- Foot of a 35 kg bipedal robot; one shape serves left and right.
- Datum: the ankle axis and the foot's middle plane.
- Floor 35 mm below the axis; a 4 mm rubber sole is bonded underneath.
- The shank ends in a tongue 12.9 mm thick with a 0.5 mm shim on each face. Its 12 mm axle, 44 mm long, turns in two bushes, 14 mm outside and 15 mm long.
- A push rod moves the foot by an 8 mm pin with a seat 44 mm long, 45 mm from the axis, rearward and 10 degrees above level. The rod's middle runs 32 mm to one side, with up to 1.8 kN.
- Flats on the shank must land 19 mm below the axis, 16 to 23 mm before or behind it, at 39 N m.
- The whole weight, 343 N, may stand on the toe. Support at least 85 mm ahead and 65 mm behind.
- A zeroing jig's 5 mm pin enters from the front, 14.5 mm to one side and 14 mm below the axis.
- 60 a year.

The offset rod governs the fork. Its 1.8 kN pulls 32 mm off centre, so I set the two bushes as far apart as the axle allows: two 15 mm cheeks with a 14 mm slot between them. The outer bush then takes about 1.8 x 46.5 / 29 = 2.9 kN, or 16 MPa on 12 x 15 mm.

Behind the ankle the cheeks thin to 8 mm lugs for the rod's pin. The slot's floor lies 19 mm below the axis and stops the shank behind the ankle; ahead of it the shank lands on the top of a rib at the same level.

The sole plate is 4 mm thick, 170 mm long and about 77 mm wide at the ball. With 343 N on the toe, its section just ahead of the fork sees 27 N m. Alone it would reach about 170 MPa; a 9 mm rib, 8 mm high there and sloping down to the toe, brings that to about 90.

I mill it from 6061, from above, below and both sides. The jig's hole is drilled from the front, with a long drill that reaches 79 mm over the toe to the cheek. A pocket underneath leaves 5 mm below the stop.

CAD program (build123d, mm):

```python
"""Foot."""

import math
from functools import cache
from build123d import *

ANKLE_HEIGHT = 35
ANKLE_R = 16
ANKLE_SADDLE = 19
ANKLE_LUG = (16, 23)
THROW = 45
THROW_UP = 10
ROD_PIN = 8
SOLE, FOOT_PLATE, TOE, HEEL, BALL_HALF, WAIST_HALF, HEEL_HALF = 4, 4, 95, 75, 37, 25, 31
FOOT_FORK, FOOT_SLOT, FOOT_LUG, RIB, JIG_HOLE = 22, 7, 8, 9, (-14.5, -14)
ANKLE_BUSH_D = 14


def polar(r, angle, centre=(0, 0)):
    return centre[0] + r * math.cos(math.radians(angle)), centre[1] + r * math.sin(math.radians(angle))


def both_edges(half):
    """A half outline, and its mirror image about the sketch's x axis."""
    return [*half, *[(c[0], -c[1], *c[2:]) for c in half[::-1] if c[1]]]


def turning(corners):
    return math.copysign(1, sum(a[0] * b[1] - a[1] * b[0] for a, b in zip(corners, [*corners[1:], corners[0]])))


def outline(corners, r=0):
    """A polygon of corners (x, y) or (x, y, radius); r rounds those without a radius."""
    corners = list(corners)[::int(turning(corners))]
    with BuildSketch() as sketch:
        Polygon(*[c[:2] for c in corners], align=None)
        for c in corners:
            if radius := c[2] if len(c) > 2 else r:
                fillet(sketch.vertices().sort_by_distance((*c[:2], 0))[0], radius)
    return sketch.sketch


def block(x0, x1, y0, y1, r=0):
    return outline([(x0, y0), (x1, y0), (x1, y1), (x0, y1)], r)


def disc(d, centre=(0, 0), bore=0):
    with BuildSketch() as sketch:
        with Locations(centre):
            Circle(d / 2)
            if bore:
                Circle(bore / 2, mode=Mode.SUBTRACT)
    return sketch.sketch


def hull(a, ra, b, rb):
    """Two circles and the band between their common tangents."""
    way, lean = math.degrees(math.atan2(b[1] - a[1], b[0] - a[0])), math.degrees(math.acos((ra - rb) / math.dist(a, b)))
    return merged([disc(2 * ra, a), disc(2 * rb, b), outline([polar(ra, way + lean, a), polar(ra, way - lean, a), polar(rb, way - lean, b), polar(rb, way + lean, b)])])


def merged(parts, less=(), within=None, r=0, where=lambda v: True):
    """Sketches joined and trimmed; r rounds the sharp corners that are left."""
    with BuildSketch() as sketch:
        for part in parts:
            add(part)
        for part in less:
            add(part, mode=Mode.SUBTRACT)
        if within:
            add(within, mode=Mode.INTERSECT)
        if r:
            fillet([v for v in sketch.vertices() if where(v) and is_sharp(v, sketch.edges())], r)
    return sketch.sketch


def is_sharp(vertex, edges):
    a, b = [e % end for e in edges for end in (0, 1) if (e @ end - Vector(vertex)).length < 1e-4][:2]
    return abs(a.dot(b)) < 0.999


UP = (0, 0, 1)
MINUS_X = (-1, 0, 0)
PLUS_Y = (0, 1, 0)
FRONT = Plane.XZ


def boss(sketch, start, end, plane=Plane.XY, mode=Mode.ADD):
    extrude(plane.offset(start) * sketch, end - start, dir=plane.z_dir, mode=mode)


def pocket(sketch, start, end, plane=Plane.XY):
    boss(sketch, start, end, plane, Mode.SUBTRACT)


def spots(points, level, out=UP):
    """Places on a face that looks toward out, at that coordinate; the points give the two other coordinates in order."""
    k = [abs(v) for v in out].index(1)
    return [Plane((*p[:k], level, *p[k:2]), z_dir=out).location for p in points]


def hole(places, *steps):
    """A stepped hole at each place: (diameter, depth) along its wall, from the mouth inward."""
    wall = outline([(0, 0), *[(d / 2, -depth) for d, depth in steps], (0, -steps[-1][1])])
    cutter = Solid.revolve((Plane.XZ * wall).face(), 360, Axis.Z)
    with Locations(*places):
        add(cutter, mode=Mode.SUBTRACT)


def drill(places, d, depth):
    hole(places, (d, 0), (d, depth))


CENTRE = [(0, 0)]


def foot_outline():
    return outline(both_edges([(-TOE, 20, 14), (-TOE + 24, BALL_HALF + 2, 24), (-34, BALL_HALF, 30), (4, WAIST_HALF - 2, 50), (50, HEEL_HALF + 3, 22), (HEEL, 16, 16)]))


HEEL_PIN, RIB_START = polar(THROW, THROW_UP), -32


@cache
def make_foot():
    """The origin is on the ankle axis; x runs rearward."""
    under = SOLE - ANKLE_HEIGHT
    top = under + FOOT_PLATE
    with BuildPart() as foot:
        boss(foot_outline(), under, top)
        end, saddle = HEEL_PIN[0] + FOOT_LUG, -ANKLE_SADDLE
        boss(merged([block(-TOE, 0, -RIB / 2, RIB / 2), block(-ANKLE_R, end, -FOOT_FORK, FOOT_FORK)], r=5.5, where=lambda v: abs(v.X + ANKLE_R) < 0.1 and abs(v.Y) < RIB), top, saddle)
        pocket(outline([(-TOE, top + 2), (RIB_START, saddle), (-TOE, saddle)]), -RIB, RIB, FRONT)
        boss(merged([hull((0, 0), ANKLE_R, HEEL_PIN, FOOT_LUG), outline([(-ANKLE_R, 0), (-ANKLE_R, saddle), (end, saddle), (end, HEEL_PIN[1])])]), -FOOT_FORK, FOOT_FORK, FRONT)
        pocket(block(-40, HEEL, -FOOT_SLOT, FOOT_SLOT), saddle, 30)
        pocket(block(-12, ANKLE_LUG[1] - 3, 5 - FOOT_FORK, FOOT_FORK - 5, 5.5), under, saddle - 5)
        pocket(block(ANKLE_LUG[1] + 2, HEEL, FOOT_LUG - FOOT_FORK, FOOT_FORK - FOOT_LUG, 5.5), top, 30)
        drill(spots(CENTRE, FOOT_FORK, PLUS_Y), ANKLE_BUSH_D, 2 * FOOT_FORK)
        drill(spots([HEEL_PIN], FOOT_FORK, PLUS_Y), ROD_PIN, 2 * FOOT_FORK)
        drill(spots([JIG_HOLE], -ANKLE_R, MINUS_X), 5, 6)  # for the pin of the zeroing jig
    return foot.part


result = make_foot()
```
